- Bottom plate of a round 115 kg indoor robot; 200 a year. Datum: centre, x along the wheel axis, y forward, mm.
- Above: posts, M8 (±165, ±115); wheel columns, M6 (±141, ±55); battery strap, M6 (±35, ±166); driver, M4 (±70, 196); earth, M5 (105, -105).
- Below: castors at (0, 197), (±131, 148), (±100, -176), each M6 on a 44 square; bar saddles, M6 (±98, 70 and 100).
- Floor sensors (±40, -218), (±172, -143): M3 at ±14 in x, lead between. Another lead: (56, 223).
- Skirt: M4, radius 230 about (0, -2.3), at 30, 65, 115, 150, 210, 270, 330°; its inside radius is 245.
- Rear cover: inside radius 247; a dock pushes it with 60 N.
- Screwdriver access: radius 232.5, at 72, 108, 252, 288°.
- Wheels, 165 across, start with their brakes at x = 161. The lower ends of their carriers, 52 long, and the axles reach in to x = 119 and move through the plate; a motor lead leaves each axle's inner end.
- Castors carry 715 N.

Nearly everything here is a screw position in one plane, so a flat laser-cut plate does the job, drilled and tapped in a jig and powder coated. For the coating the threads are plugged, and a 14 mm circle round the earth screw is masked on top: the 12 mm ring terminal must lie on bare steel, as the coat insulates. I take 6 mm steel: an M6 thread gets about a full diameter of engagement without nuts, and about 7 kg lies where it steadies the robot.

The wheels need notches from x = 160 outward, 180 mm long. Narrower ones, 60 mm long, run in to x = 98 for the carriers and the motor leads. That leaves a neck 196 mm wide. Even if the three front castors took all 715 N, on average 49 mm beyond the posts, the neck would see 715 × 49 / 1176 = 30 MPa.

The rim has a radius of 243.5 mm about (0, -2.3), the skirt's own centre. It stands about 1.5 mm inside the skirt and 1.2 mm inside the rear cover, so both find support when pushed. Notch corners are rounded to 3 mm.

The part in CadQuery (millimetres):

```python
"""Chassis plate. Its rim backs the skirt, and the rear shell against the dock's push."""

import math
import cadquery as cq


def quad(x, y, centre=(0, 0)):
    """The four corners of a rectangle about centre."""
    return [(centre[0] + i * x, centre[1] + j * y) for i, j in ((1, 1), (-1, 1), (-1, -1), (1, -1))]


def around(r, angles):
    """Points on a circle."""
    return [(r * math.cos(math.radians(a)), r * math.sin(math.radians(a))) for a in angles]


def moved(spots, by):
    return [(x + by[0], y + by[1]) for x, y in spots]


CLEAR = {3: 3.4, 4: 4.5, 5: 5.5, 6: 6.6, 8: 9}
CORNER_R = 3
DRAFT = 3
SKIRT_RISE = 10
LUG_ANGLES = (30, 65, 115, 150, 210, 270, 330)
BASE_R = 250
RISE = BASE_R * math.tan(math.radians(SKIRT_RISE))
SKIRT_Y = -RISE * math.tan(math.radians(DRAFT))  # so that the drafted wall meets the base flush all round
BODY_R = 252.5
CHASSIS_T = 6
CHASSIS_R = 243.5
DECK_R = 244
WHEEL_NOTCH, AXLE_NOTCH = (160, 90), (98, 30)  # the motor's lead stays in the notch at full droop
COLUMN_X = 141
COLUMN_Y = 55
ROLL_BAR_Y = 85
SADDLE_X = 98
SADDLE_HOLES = [(0, -15), (0, 15)]
SADDLES = [(SADDLE_X, ROLL_BAR_Y), (-SADDLE_X, ROLL_BAR_Y)]
CASTORS = [(0, 197), *quad(131, 148)[:2], *quad(100, 176)[2:]]  # five, as under a drip stand, and as far out as they can swivel inside the skirt
CASTOR_HOLES = quad(22, 22)
CLIFF_HOLES = [(-14, 0), (14, 0)]
CLIFFS, EDGE_LEAD_HOLE = sorted(quad(40, 218)[2:] + quad(172, 143)[2:]), (56, 223)  # under the chassis: behind the rear castors, and outboard of them
LEAD_HOLE_D = 9
BASE_POSTS = quad(165, 115)
BLOCK_R = 230
SKIRT_HOLES = around(BLOCK_R, LUG_ANGLES)
SKIRT_SPOTS = moved(SKIRT_HOLES, (0, SKIRT_Y))
STRAP_HOLES = quad(35, 166)
WHEEL_DRIVER_AT = (0, 196)
WHEEL_DRIVER_HOLES = [(-70, 0), (70, 0)]
EARTH_POINT = (105, -105)
FOOT_R, FOOT_SPREAD = BLOCK_R + BODY_R - BASE_R, 72  # the lugs of the body shells
DRIVER_HOLE_D = 6
FOOT_ANGLES = [side + k * FOOT_SPREAD for side in (0, 180) for k in (-1, 0, 1)]
FOOT_SPOTS = around(FOOT_R, FOOT_ANGLES)
CASTOR_SCREWS = [spot for castor in CASTORS for spot in moved(CASTOR_HOLES, castor)]
COLUMNS = [(side * COLUMN_X, side * y) for side in (1, -1) for y in (COLUMN_Y, -COLUMN_Y)]
DRIVER_SCREWS = moved(WHEEL_DRIVER_HOLES, WHEEL_DRIVER_AT)
CLIFF_SCREWS = [spot for cliff in CLIFFS for spot in moved(CLIFF_HOLES, cliff)]
SADDLE_SCREWS = [spot for saddle in SADDLES for spot in moved(SADDLE_HOLES, saddle)]
CHASSIS_TAPS = {6: CASTOR_SCREWS + STRAP_HOLES + SADDLE_SCREWS, 5: [EARTH_POINT], 4: DRIVER_SCREWS + SKIRT_SPOTS, 3: CLIFF_SCREWS}


def holes(d, spots):
    """Cutters for holes right through the plate, at spots."""
    return cq.Workplane("XY").pushPoints(spots).circle(d / 2).extrude(CHASSIS_T)


plate = cq.Workplane("XY").center(0, SKIRT_Y).circle(CHASSIS_R).extrude(CHASSIS_T)
for x, y in (WHEEL_NOTCH, AXLE_NOTCH):
    plate = plate.cut(
        cq.Workplane("XY")
        .pushPoints([(x + DECK_R / 2, 0), (-x - DECK_R / 2, 0)])
        .rect(DECK_R, 2 * y)
        .extrude(CHASSIS_T)
    )
plate = plate.edges("|Z").fillet(CORNER_R)

plate = (
    plate.cut(holes(CLEAR[8], BASE_POSTS))
    .cut(holes(CLEAR[6], COLUMNS))
    .cut(holes(DRIVER_HOLE_D, FOOT_SPOTS))
    .cut(holes(LEAD_HOLE_D, [*CLIFFS, EDGE_LEAD_HOLE]))
)
for d, spots in CHASSIS_TAPS.items():
    plate = plate.cut(holes(d, spots))

result = plate
```
